We need the driven wheel for the middle stage of a robot's forearm gearbox. Its pinion has 14 teeth of module 2.5 with a profile shift of +0.3, at a centre distance of 92.35 mm, and the ratio is 60 to 14. The wheel sits on a shaft seat of 36.04 mm, 25.75 mm long, between a shoulder at 0 and a taper roller bearing at 25.75 mm; a key 10 mm wide stands 3 mm out of the seat. The case wall is 82 mm from the shaft's axis. Peak torque is 450 N m, reversing, at up to 100 rpm in oil. Each robot uses one, so 300 a year.

Sixty teeth of module 2.5 give a pitch circle of 150 mm. The pinion's shift of +0.3 is balanced by -0.3 here, which makes the wheel 153.5 mm across the tips and leaves about 5 mm to the case.

The torque goes mainly through the press fit. A 36.00 mm bore on the 36.04 mm seat gives about 108 MPa, and at a friction of 0.12 that carries some 595 N m after the keyway and the bore's chamfers are taken off. To hold 450 N m the interference must be at least 0.030 mm. An H7 bore could leave only 0.015 mm, which holds some 220 N m, so each bore must be ground to suit its own shaft, 0.035 to 0.045 mm smaller than the seat. The key by itself would be overloaded at 450 N m, so it serves as a safeguard against slipping.

The toothed rim is 24.75 mm wide. A ring 48 mm across stands 1 mm further out toward the bearing, so the seat is fully used while the rim stays clear of the bearing.

The body is a plain solid disk in 16MnCr5: turned, broached, hobbed, case-hardened and ground.

The part in build123d (millimetres):

```python
"""Wheel 4B, about Z. The shoulder that the brief puts at 0 is at z = -246 here, and the bearing lies toward -Z, at z = -271.75."""

import math
from collections import namedtuple
from build123d import *

X, Y, Z = Vector(1, 0, 0), Vector(0, 1, 0), Vector(0, 0, 1)
ORIGIN = Vector(0, 0, 0)
STOCK = 3  # machining stock on castings
TIGHT, PRESS, LARGE_PRESS = 0.02, 0.04, 0.08  # interference on the diameter: of a small bearing ring, of a hub or pin, and of a ring over 80 across
PITCH = {3: 0.5, 4: 0.7, 5: 0.8, 6: 1, 8: 1.25, 10: 1.5, 12: 1.75, 16: 2, 20: 2.5, 24: 3}  # ISO 261 coarse
CLEAR = {3: 3.4, 4: 4.5, 5: 5.5, 6: 6.6, 8: 9, 10: 11, 12: 13.5, 16: 17.5, 20: 22, 24: 26}  # ISO 273 medium
SINK = {4: 8, 5: 10, 6: 11, 8: 15, 10: 18, 12: 20, 16: 26, 20: 33}  # DIN 974 counterbores


def sin(degrees):
    return math.sin(math.radians(degrees))


def cos(degrees):
    return math.cos(math.radians(degrees))


def tan(degrees):
    return math.tan(math.radians(degrees))


def polar(radius, angle):
    return radius * cos(angle), radius * sin(angle)


def facing(way, at=ORIGIN):
    """The plane through a point that looks along way."""
    way = Vector(way)
    return Plane(at, Y if abs(way.X) > 0.99 else X - way * way.dot(X), way)


def spots(way, at, points):
    """Points in the plane through at. They are (x, y) across Z, (x, z) across Y and (y, z) across X."""
    u, v = (Y, Z) if abs(way.X) > 0.99 else (X, Z) if abs(way.Y) > 0.99 else (X, Y)
    return [Vector(at) + u * a + v * b for a, b in points]


def ring(d, count, first=0):
    """A bolt circle."""
    return [polar(d / 2, first + 360 * k / count) for k in range(count)]


def rounded(points):
    """Each corner (x, y) or (x, y, size) as (start, end, middle of its arc or None). A size over 0 is a radius, under 0 a chamfer."""
    out = []
    for before, here, after in zip(points[-1:] + points[:-1], points, points[1:] + points[:1]):
        p, size = Vector(*here[:2]), here[2] if len(here) > 2 else 0
        a, b = (Vector(*before[:2]) - p).normalized(), (Vector(*after[:2]) - p).normalized()
        half = a.get_angle(b) / 2
        leg = size / tan(half) if size > 0 else -size
        out.append((p + a * leg, p + b * leg, p + (a + b).normalized() * (size / sin(half) - size) if size > 0 else None))
    return out


def outline(points, plane=Plane.XY):
    """A sketch face from its corners."""
    turns, edges = rounded(list(points)), []
    for (start, end, middle), following in zip(turns, turns[1:] + turns[:1]):
        if middle is not None:
            edges.append(Edge.make_three_point_arc(start, middle, end))
        elif (end - start).length > 1e-6:
            edges.append(Edge.make_line(start, end))
        if (following[0] - end).length > 1e-6:
            edges.append(Edge.make_line(end, following[0]))
    face = Face(Wire(edges))
    return plane * (face if face.normal_at().Z > 0 else -face)


def box_outline(x0, x1, y0, y1, radius=0):
    return [(x0, y0, radius), (x1, y0, radius), (x1, y1, radius), (x0, y1, radius)]


def turned(profile, way=Z, at=ORIGIN):
    """A solid of revolution from corners (radius, height along way)."""
    return facing(way, at) * Solid.revolve(outline(profile, Plane.XZ), 360, Axis.Z)


def rod(d, z0, z1, way=Z, at=ORIGIN):
    return Solid.make_cylinder(d / 2, abs(z1 - z0), facing(way, Vector(at) + way * min(z0, z1)))


def level(way, height):
    """The sketch plane across an axis at that coordinate, with the directions of spots()."""
    return Plane.YZ.offset(height) if abs(way.X) > 0.99 else Plane.XZ.offset(-height) if abs(way.Y) > 0.99 else Plane.XY.offset(height)


def prism(points, way, z0, z1):
    """An outline across the axis way (X, Y or Z), from one coordinate to another."""
    return Solid.extrude(outline(points, level(way, z0)), way * (z1 - z0))


Flat = namedtuple("Flat", "name way at stock", defaults=(STOCK,))  # all that stands above this plane is faced off
Seat = namedtuple("Seat", "name way at d depth cored lead fit", defaults=(0, 1, True))  # a bore or spot face; cored: the hole that is there before
Spigot = namedtuple("Spigot", "name way at d depth outer lead", defaults=(1,))  # the metal round a pilot is cut down to its shoulder
Recess = namedtuple("Recess", "name way at width height radius depth")
Drilled = namedtuple("Drilled", "name way points d depth sink", defaults=(None,))  # sink: a counterbore (d, depth)
Tapped = namedtuple("Tapped", "name way points d depth pitch through", defaults=(None, 0))  # through: the depth that the drill goes on to


def tap_drill(cut):
    """Diameter and depth of the hole under a thread."""
    pitch = cut.pitch or PITCH[cut.d]
    return round(cut.d - pitch + 0.01, 1), cut.through or cut.depth + 3 * pitch


def cutters(cut):
    """The room that a machined feature takes out."""
    if isinstance(cut, Flat):
        return [rod(4000, 0, 60, cut.way, cut.at)]
    if isinstance(cut, Seat):
        r = cut.d / 2
        mouth = [(r, -cut.lead), (r + cut.lead, 0)] if cut.lead else [(r, 0)]
        return [turned([(0, -cut.depth), (r, -cut.depth), *mouth, (0, 0)], cut.way, cut.at)]
    if isinstance(cut, Spigot):
        r = cut.d / 2
        return [turned([(r, -cut.depth), (cut.outer / 2, -cut.depth), (cut.outer / 2, 0), (r - cut.lead, 0), (r, -cut.lead)], cut.way, cut.at)]
    if isinstance(cut, Recess):
        return [Solid.extrude(outline(box_outline(-cut.width / 2, cut.width / 2, -cut.height / 2, cut.height / 2, cut.radius), facing(cut.way, cut.at)), -cut.way * cut.depth)]
    if isinstance(cut, Tapped):
        core, deep = tap_drill(cut)
        steps = [(core / 2, -deep), (core / 2, -cut.depth)] if deep > cut.depth else []
        profile = [(0, -deep), *steps, (cut.d / 2, -cut.depth), (cut.d / 2, 0), (0, 0)]
    elif isinstance(cut, Drilled) and cut.sink:
        profile = [(0, -cut.depth), (cut.d / 2, -cut.depth), (cut.d / 2, -cut.sink[1]), (cut.sink[0] / 2, -cut.sink[1]), (cut.sink[0] / 2, 0), (0, 0)]
    else:
        profile = [(0, -cut.depth), (cut.d / 2, -cut.depth), (cut.d / 2, 0), (0, 0)]
    hole = turned(profile)
    return [facing(cut.way, point) * hole for point in cut.points]


def machine(cuts):
    """Cuts the listed features, one after the other, from the part that is being built."""
    for cut in cuts:
        add(cutters(cut), mode=Mode.SUBTRACT, clean=False)


Gear = namedtuple("Gear", "module teeth shift")
BACKLASH = 0.15  # at the standard centres
PRESSURE_ANGLE = 20


def pitch_radius(gear):
    return gear.module * gear.teeth / 2


def tip_radius(gear):
    return pitch_radius(gear) + gear.module * (1 + gear.shift)


def tooth_gaps(gear, z0, z1):
    """The gaps that the hob cuts, as one ring; a tooth stands on +X."""
    base, root, tip = pitch_radius(gear) * cos(PRESSURE_ANGLE), tip_radius(gear) - 2.25 * gear.module, tip_radius(gear) + 0.1 * gear.module
    thick = gear.module * (math.pi / 2 + 2 * gear.shift * tan(PRESSURE_ANGLE)) - BACKLASH / 2
    involute = lambda angle: math.tan(angle) - angle
    half = lambda r: math.degrees(thick / 2 / pitch_radius(gear) + involute(math.radians(PRESSURE_ANGLE)) - involute(math.acos(min(base / r, 1))))
    radii = [max(base, root) + (tip - max(base, root)) * f for f in (0, 0.1, 0.3, 0.6, 1)]
    edges, step = [], 360 / gear.teeth
    for k in range(gear.teeth):
        up, down = ([Vector(*polar(r, k * step + side * half(r))) for r in radii[::-side]] for side in (-1, 1))
        feet = [Vector(*polar(root, k * step + a)) for a in (-half(root), half(root), step - half(root))]
        edges += [Edge.make_spline(up), Edge.make_line(up[-1], down[0]), Edge.make_spline(down), Edge.make_line(feet[1], feet[2])]
        if base > root:
            edges += [Edge.make_line(feet[0], up[0]), Edge.make_line(down[-1], feet[1])]
    return Solid.extrude(Pos(0, 0, z0) * Face(Wire.make_circle(tip + 1), [Wire(edges)]), Z * (z1 - z0))


Motor = namedtuple("Motor", "flange flange_t flange_corner body corner length cap pilot circle screw shaft shaft_length shield stator rotor")  # shield: how far back the rear bearing lies; stator, rotor: their diameters
MEDIUM = Motor(156, 15, 93, 120, 68, 245, 60, 110, 165, 10, 24, 32, 174, 110, 66)  # axes 4 and 5
CROSS_PIN_Z = 20
SPRING_PIN_D = 6
Bearing = namedtuple("Bearing", "bore d width cup cone", defaults=(0,))  # cup, cone: the widths of a taper roller bearing's rings
GEAR_CASE_X = -180
REAR_BEARING = Bearing(140, 190, 32, 25, 32)
REAR_CUP_X = -150
PINION_4, WHEEL_4A = Gear(1.5, 14, 0.3), Gear(1.5, 84, -0.3)
PINION_4A, WHEEL_4B = Gear(2.5, 14, 0.3), Gear(2.5, 60, -0.3)
PINION_4B, TUBE_GEAR = Gear(3, 14, 0.3), Gear(3, 84, -0.3)
CASE_FLOOR = -206
CASE_RIM = -275
GEAR_COVER_X = -297
SHAFT_BEARING = Bearing(25, 52, 16.25, 13, 15)  # 30205
SHAFT_SEAT = 13
TUBE_SHIM = (140.4, 160, 1)
SHAFT_FRONT, SHAFT_REAR = CASE_FLOOR + SHAFT_SEAT - SHAFT_BEARING.width, CASE_RIM - SHAFT_SEAT + SHAFT_BEARING.width  # the shafts' shoulders
STAGE_X = -245  # between the two planes of gears
NECK_D = 95
NECK_BORE = 80
COVER_WALL = 6
Hub = namedtuple("Hub", "bore key seat_depth key_z")  # a wheel's pressed seat; key: width, height and length, DIN 6885 A
HUBS = {"A": Hub(28, (8, 7, 28), 4, (STAGE_X + SHAFT_FRONT) / 2), "B": Hub(36, (10, 8, 22), 5, (STAGE_X - 1 + SHAFT_REAR) / 2)}
BORE_A, BORE_B = (hub.bore for hub in HUBS.values())
JOURNAL_R, JOURNAL_L = (SHAFT_BEARING.bore + TIGHT) / 2, 15


def seat_r(hub):
    return (hub.bore + PRESS) / 2


def pinion_shaft(gear, hub, teeth_end, step, seat_end):
    """Journal, pinion, the wheel's seat and the other journal."""
    way, tip = math.copysign(1, seat_end - teeth_end), tip_radius(gear)
    return [(0, teeth_end - way * JOURNAL_L), (JOURNAL_R, teeth_end - way * JOURNAL_L, -1), (JOURNAL_R, teeth_end), (tip, teeth_end), (tip, step), (seat_r(hub), step), (seat_r(hub), seat_end, -0.5), (JOURNAL_R, seat_end),
            (JOURNAL_R, seat_end + way * JOURNAL_L, -1), (0, seat_end + way * JOURNAL_L)]


def keyseat(hub):
    width, _, length = hub.key
    return Recess("keyseat", X, (seat_r(hub), 0, hub.key_z), width, length, width / 2 - 0.01, hub.seat_depth)


Toothed = namedtuple("Toothed", "gear profile teeth keyway cuts", defaults=(0, ()))  # teeth: from, to; keyway: the bore that has one
TUBE_END = REAR_CUP_X - REAR_BEARING.width - 6
TUBE_GEAR_HOLES = ring(116, 12, 15)
TUBE_GEAR_SINK, TUBE_GEAR_PILOT = 24, REAR_BEARING.bore + LARGE_PRESS + 0.06
TUBE_GEAR_RIM = REAR_CUP_X - REAR_BEARING.width - TUBE_SHIM[2]
PINION_BORE, PINION_HUB_R, PINION_HUB_Z = MEDIUM.shaft + 0.02, 18, (5, MEDIUM.shaft_length + 3)
PINION_4_Z = (GEAR_CASE_X - STAGE_X - 15, GEAR_CASE_X - STAGE_X)  # from the motor's flange
CROSS_PIN = Drilled("cross pin", Y, [Vector(0, PINION_HUB_R, CROSS_PIN_Z)], SPRING_PIN_D, 2 * PINION_HUB_R + 1)
PINION_NECK_R = tip_radius(PINION_4) - 2.25 * PINION_4.module - 0.5
GEARS = {
    "Shaft 4A": Toothed(PINION_4A, pinion_shaft(PINION_4A, HUBS["A"], SHAFT_REAR, STAGE_X, SHAFT_FRONT), (SHAFT_REAR, STAGE_X), cuts=[keyseat(HUBS["A"])]),
    "Shaft 4B": Toothed(PINION_4B, pinion_shaft(PINION_4B, HUBS["B"], SHAFT_FRONT, STAGE_X - 1, SHAFT_REAR), (STAGE_X - 1, SHAFT_FRONT), cuts=[keyseat(HUBS["B"])]),
    "Wheel 4A": Toothed(WHEEL_4A, [(BORE_A / 2, STAGE_X, -0.5), (tip_radius(WHEEL_4A), STAGE_X), (tip_radius(WHEEL_4A), STAGE_X + 18), (22, STAGE_X + 18, 2), (22, SHAFT_FRONT, -1), (BORE_A / 2, SHAFT_FRONT, -0.5)], (STAGE_X, STAGE_X + 18), BORE_A),
    "Wheel 4B": Toothed(WHEEL_4B, [(BORE_B / 2, SHAFT_REAR, -0.5), (24, SHAFT_REAR), (24, SHAFT_REAR + 1), (tip_radius(WHEEL_4B), SHAFT_REAR + 1), (tip_radius(WHEEL_4B), STAGE_X - 1), (BORE_B / 2, STAGE_X - 1, -0.5)], (SHAFT_REAR + 1, STAGE_X - 1), BORE_B),
    "Tube gear": Toothed(TUBE_GEAR, [(NECK_BORE / 2, GEAR_COVER_X + 2, -2), (NECK_D / 2, GEAR_COVER_X + 2, -1.5), (NECK_D / 2, STAGE_X, 1), (tip_radius(TUBE_GEAR), STAGE_X), (tip_radius(TUBE_GEAR), CASE_FLOOR - 3), (80, CASE_FLOOR - 3, 2),
                                     (80, TUBE_GEAR_RIM, -1), (TUBE_GEAR_PILOT / 2, TUBE_GEAR_RIM, -0.5), (TUBE_GEAR_PILOT / 2, TUBE_END), (NECK_BORE / 2, TUBE_END, -2)], (STAGE_X, CASE_FLOOR - 3),
                         cuts=[Drilled("tube", -Z, spots(Z, Z * STAGE_X, TUBE_GEAR_HOLES), CLEAR[10], TUBE_END - STAGE_X, (SINK[10], TUBE_GEAR_SINK))]),
    "Pinion 4": Toothed(PINION_4, [(PINION_BORE / 2, PINION_HUB_Z[0], -0.5), (PINION_HUB_R, PINION_HUB_Z[0], -1), (PINION_HUB_R, PINION_HUB_Z[1] + 1, -5), (PINION_NECK_R, PINION_HUB_Z[1] + 1), (PINION_NECK_R, PINION_4_Z[0]), (tip_radius(PINION_4), PINION_4_Z[0]),
                                   (tip_radius(PINION_4), PINION_4_Z[1]), (0, PINION_4_Z[1]), (0, MEDIUM.shaft_length), (PINION_BORE / 2, MEDIUM.shaft_length)], PINION_4_Z, cuts=[CROSS_PIN]),
}


def keyway(bore):
    """Width, and depth from the axis: DIN 6885."""
    return (10 if bore > 30 else 8, bore / 2 + 3.3) if bore > 22 else (6, bore / 2 + 2.8)


WRIST_RIGHT = -130
PINION_5, IDLER_5, WHEEL_5 = Gear(2.5, 24, 0), Gear(2.5, 72, 0), Gear(2.5, 56, 0)
GEAR_5_Y = -175
GEAR_5_W = 16
RIGHT_COVER_Y = -201
IDLER_BEARING = Bearing(25, 52, 15, 15)
INPUT_BEARING_Y = RIGHT_COVER_Y + COVER_WALL
MOTOR_5_Y = WRIST_RIGHT - MEDIUM.flange_t
TEETH_5 = (-GEAR_5_Y, GEAR_5_W - GEAR_5_Y)
PINION_5_TEETH = tuple(z + MOTOR_5_Y for z in TEETH_5)
WHEEL_5_BORE = 20
IDLER_BORE = IDLER_BEARING.d - TIGHT
IDLER_HUB_R, IDLER_HUB, IDLER_END = 34, (TEETH_5[0] - 7, TEETH_5[1] + 2), TEETH_5[0] + IDLER_BEARING.width
GEARS.update({
    "Pinion 5": Toothed(PINION_5, [(PINION_BORE / 2, PINION_HUB_Z[0], -0.5), (PINION_HUB_R, PINION_HUB_Z[0], -1), (PINION_HUB_R, PINION_5_TEETH[0]), (tip_radius(PINION_5), PINION_5_TEETH[0]), (tip_radius(PINION_5), PINION_5_TEETH[1]),
                                   (PINION_BORE / 2, PINION_5_TEETH[1], -0.5)], PINION_5_TEETH, cuts=[CROSS_PIN]),
    "Idler 5": Toothed(IDLER_5, [(IDLER_BORE / 2, IDLER_HUB[0], -0.5), (IDLER_HUB_R, IDLER_HUB[0], -1), (IDLER_HUB_R, TEETH_5[0], 1), (tip_radius(IDLER_5), TEETH_5[0]), (tip_radius(IDLER_5), TEETH_5[1]), (IDLER_HUB_R, TEETH_5[1]),
                                 (IDLER_HUB_R, IDLER_HUB[1], -0.5), (IDLER_BEARING.d / 2 - 3, IDLER_HUB[1]), (IDLER_BEARING.d / 2 - 3, IDLER_END), (IDLER_BORE / 2, IDLER_END)], TEETH_5),
    "Wheel 5": Toothed(WHEEL_5, [(WHEEL_5_BORE / 2, TEETH_5[0], -0.5), (tip_radius(WHEEL_5), TEETH_5[0]), (tip_radius(WHEEL_5), TEETH_5[1]), (13, TEETH_5[1]), (13, -INPUT_BEARING_Y), (WHEEL_5_BORE / 2, -INPUT_BEARING_Y, -0.5)], TEETH_5, WHEEL_5_BORE),
})
name = "Wheel 4B"

toothed = GEARS[name]
with BuildPart() as gear:
    revolve(outline(toothed.profile, Plane.XZ), Axis.Z)
    machine(toothed.cuts)
    if toothed.keyway:
        width, depth = keyway(toothed.keyway)
        add(prism(box_outline(0, depth, -width / 2, width / 2), Z, -400, 400), mode=Mode.SUBTRACT)
    add(tooth_gaps(toothed.gear, *toothed.teeth), mode=Mode.SUBTRACT)

result = gear.part
```
